- Rear wall of the dust pan round a saw blade that cuts from below the table; offcuts drop onto its outer side.
- Datum: the arbor's axis, and the plane of the tooth tips nearest the motor. Blade 305 mm in diameter.
- The pan's rim has an inside radius of 179 mm below the arbor and upright sides above it. At the bottom it ends 39.5 mm behind the datum plane.
- A collar of 105 mm outside diameter, on the arbor's axis, carries the pan and passes through this wall.
- An extraction spout of 80 mm outside diameter, 2 mm wall, stands parallel to the arbor, 135 mm below it.
- The wall should reach at least 70 mm above the arbor; the underside of the work is 82 above at the deepest cut.
- Saw and pan tilt up to 45 degrees, top away from the motor. Offcuts must slide off outward upright, and on a fall of 30 degrees or more at full tilt.
- 120 a year.

Upright, a vertical wall would let offcuts lodge against the blade; at 45 degrees of tilt, too much lean would leave them lying. A lean of 12.5 degrees toward the blade answers both: it sheds outward when upright, and still falls 32.5 degrees at full tilt.

The spout needs a flat wall square to it. Its top edge is 95 mm below the arbor, so the wall stays flat up to 72 mm below and bends there. From the bend it runs 148 mm up the slope, to about 74 mm above the arbor, under the work. Its top edge then stands 3.4 mm from the teeth.

It is one laser-cut blank of 4 mm S235, with one bend of 4 mm inner radius. The collar's hole is a slot, 106 wide and 109.5 long, because a round collar meets the sloping sheet at an angle. The collar has 1 mm of play in all: half a degree too much bend takes 0.24 mm off the slot's upright height, so with a play of only 0.1 mm the collar would not pass. The weld closes the gap. The spout's opening is 75 mm, just inside the tube's bore, which leaves a ledge for the weld.

The part in CadQuery (millimetres):

```python
"""Lower saw hood back, the pan's rear wall.

The origin is on the arbor's axis, level with the flat part's outer face, 39.5 behind the datum plane.
y points down, and z toward the blade.
"""

import math
import cadquery as cq

PLAY = 0.5  # on each side of the collar, in its slot; half a degree too much bend takes 0.24 off the slot's height
SHEET_BREAK = 0.3
GUARD_R = 181
GUARD_BACK_T = 4
GUARD_COLLAR_D = 105
DEFLECTOR_KNEE, DEFLECTOR_ANGLE, DEFLECTOR_L = 72, 12.5, 148  # from so far below the arbor the lower hood's back leans to within 4 of the blade; at full tilt it still falls 32 degrees outward
SAW_SPOUT_D = 80
SAW_SPOUT_R = 135
THIN_SHEET = 2
BEND_R = 4


def polar(r, angle):
    return r * math.cos(math.radians(angle)), r * math.sin(math.radians(angle))


PAN_R, PAN_SPOUT_HOLE = GUARD_R - THIN_SHEET, SAW_SPOUT_D - 2 * THIN_SHEET - 1
KNEE_W, KNEE_Z = 2 * math.sqrt(PAN_R**2 - DEFLECTOR_KNEE**2), GUARD_BACK_T + BEND_R
DEFLECTOR_COS, DEFLECTOR_SIN = polar(1, DEFLECTOR_ANGLE)


def make_pan_back():
    """The flat part of the lower hood's back, below its knee."""
    return (
        cq.Workplane("XY")
        .moveTo(-KNEE_W / 2, DEFLECTOR_KNEE)
        .threePointArc((0, PAN_R), (KNEE_W / 2, DEFLECTOR_KNEE))
        .close()
        .moveTo(0, SAW_SPOUT_R)
        .circle(PAN_SPOUT_HOLE / 2)
        .extrude(GUARD_BACK_T)
    )


def make_knee():
    """The bend between the flat and the leaning part."""
    return (
        cq.Workplane("XZ", origin=(0, DEFLECTOR_KNEE, 0))
        .moveTo(0, GUARD_BACK_T / 2)
        .rect(KNEE_W, GUARD_BACK_T)
        .revolve(DEFLECTOR_ANGLE, (0, KNEE_Z), (-1, KNEE_Z))
    )


def make_deflector():
    """The leaning part, from the bend upward along -y. The collar passes through it."""
    arbor = (DEFLECTOR_KNEE - (BEND_R + GUARD_BACK_T / 2) * DEFLECTOR_SIN) / DEFLECTOR_COS
    level, hole = DEFLECTOR_KNEE / DEFLECTOR_COS, GUARD_COLLAR_D + 2 * PLAY
    plane = cq.Plane(
        origin=(0, DEFLECTOR_KNEE - KNEE_Z * DEFLECTOR_SIN, KNEE_Z * (1 - DEFLECTOR_COS)),
        xDir=(1, 0, 0),
        normal=(0, DEFLECTOR_SIN, DEFLECTOR_COS),
    )
    return (
        cq.Workplane(plane)
        .moveTo(0, -DEFLECTOR_L)
        .lineTo(PAN_R, -DEFLECTOR_L)
        .lineTo(PAN_R, -level)
        .tangentArcPoint((KNEE_W / 2, 0), relative=False)
        .lineTo(0, 0)
        .mirrorY()
        .moveTo(0, -arbor)
        .slot2D((hole + GUARD_BACK_T * DEFLECTOR_SIN) / DEFLECTOR_COS, hole, 90)
        .extrude(GUARD_BACK_T)
    )


def make_lower_hood_back():
    back = make_pan_back().union(make_knee()).union(make_deflector())
    return back.faces("<Y").edges("|X").chamfer(SHEET_BREAK)


result = make_lower_hood_back()
```
